Design the two-armed lever that takes a servo's torque to its links. Datum: the top of the servo's fixed nose, z = 0, on the output axis.

- Output shaft: steel, 25 serrations of 90°, Ø5.9 over Ø5.3, from z 0.5 to 4.5.
- The shaft end is tapped M3, 5.8 mm deep; the retaining screw has a Ø6.4 head and is 8 mm long.
- Links: M3 joints on both arms, three to an arm at 4 mm pitch, the outermost 20 to 21 mm from the axis.
- Stall torque 1.96 N m, which may be blocked at any joint: 97 N at the outermost, 160 N at the innermost.
- It must not rub on the nose, and must come off and go on again at another tooth.
- Top of the lever no higher than z 9.

Dry, dusty use. 5,000 a year.

The serrations decide the material. Stall puts 1.96 / 0.0028 = 700 N on them; over 25 flanks, each about 2.7 mm long and 0.25 mm deep, that is some 40 MPa if all share it. They also see repeated fitting on steel, so I take 7075 rather than a softer aluminium, milled from bar.

The socket is broached. It is blind apart from the 3.2 mm screw hole, so a 6.4 × 0.8 mm undercut at its end gives the broach somewhere to run out and drop its chips. The 9 mm hub leaves 1.3 mm of wall around that undercut, and stops 0.6 mm above the nose.

The arms are 2.5 mm thick and taper from 9.5 mm at the hub to 6.5 mm at the tips, 47 mm over all. At the root, 97 N × 15.5 mm over 32 mm³ gives 47 MPa. The holes lie at 12.25, 16.25 and 20.25 mm, tapped M3 and lightly countersunk. The model shows them plain, at the thread's outside diameter of 3 mm; they are drilled 2.5 mm.

The model, in CadQuery:

```python
"""Horn. The hub's end is z = 0, which lies 0.6 above the top of the nose.

HORN_TOP, HUB_Z and SPLINE_TOP are heights from the servo's base; the top of the nose is at 38.4 there.
"""

import math
import cadquery as cq

EDGE = 0.2
SMALL_EDGE = 0.1
FLANK_PLAY = 0.015
SPLINE_TEETH = 25
SPLINE_ROOT_D = 5.3
SPLINE_TOP = 42.9
M3 = 3
M3_CLEAR = 3.2
HORN_L, HORN_W, HORN_TIP_W, HORN_T, HORN_TOP = 47, 9.5, 6.5, 2.5, 46.2
HUB_D, HUB_Z = 9, 39
HORN_HOLES, HORN_PITCH = 3, 4
HORN_REACH = (HORN_L - HORN_TIP_W) / 2
SOCKET_PILOT_D, SOCKET_D = 5.4, 5.95
UNDERCUT_D, UNDERCUT_W = 6.4, 0.8  # the broach runs out here and drops its chips


def polar(radius, angle):
    return radius * math.cos(angle), radius * math.sin(angle)


LINK_HOLES = [(side * (HORN_REACH - k * HORN_PITCH), 0) for side in (1, -1) for k in range(HORN_HOLES)]


def level(z):
    return cq.Workplane("XY", origin=(0, 0, z))


def horn_outline(plane):
    hub, tip = HORN_W / 2, HORN_TIP_W / 2
    flank = math.acos((hub - tip) / HORN_REACH)
    (hx, hy), (tx, ty) = polar(hub, flank), polar(tip, flank)
    return (
        plane.moveTo(-hx, hy)
        .threePointArc((0, hub), (hx, hy))
        .lineTo(HORN_REACH + tx, ty)
        .threePointArc((HORN_L / 2, 0), (HORN_REACH + tx, -ty))
        .lineTo(hx, -hy)
        .threePointArc((0, -hub), (-hx, -hy))
        .lineTo(-HORN_REACH - tx, -ty)
        .threePointArc((-HORN_L / 2, 0), (-HORN_REACH - tx, ty))
        .close()
    )


def spline_socket_points():
    """Section of the broach for the horn: the serrations, with play on their flanks."""
    root, step = SPLINE_ROOT_D / 2 + FLANK_PLAY * math.sqrt(2), math.tau / SPLINE_TEETH
    crest = math.pi / 4 - math.asin(root / (SOCKET_D / 2) / math.sqrt(2))
    ridge = [(SOCKET_D / 2, -crest), (root, 0), (SOCKET_D / 2, crest)]
    return [polar(r, (k + 0.5) * step + a) for k in range(SPLINE_TEETH) for r, a in ridge]


top = HORN_TOP - HUB_Z
socket_depth = SPLINE_TOP - HUB_Z
lead_in = SOCKET_D / 2 + SMALL_EDGE

socket = (
    level(0)
    .polyline(spline_socket_points())
    .close()
    .extrude(socket_depth)
    .union(level(0).circle(SOCKET_PILOT_D / 2).extrude(socket_depth))
)

horn = (
    horn_outline(level(top - HORN_T))
    .extrude(HORN_T)
    .faces(">Z")
    .edges()
    .chamfer(EDGE)
    .union(level(0).circle(HUB_D / 2).extrude(top - HORN_T))
    .faces("<Z")
    .edges()
    .chamfer(EDGE)
    .faces(">Z")
    .workplane(origin=(0, 0, top))
    .hole(M3_CLEAR)
    .pushPoints(LINK_HOLES)
    .cskHole(M3, M3 + 2 * SMALL_EDGE, 90)
    .cut(socket)
    .cut(cq.Workplane(obj=cq.Solid.makeCone(lead_in, 0, lead_in)))  # lead-in
    .cut(level(socket_depth - UNDERCUT_W).circle(UNDERCUT_D / 2).extrude(UNDERCUT_W))
)

result = horn
```
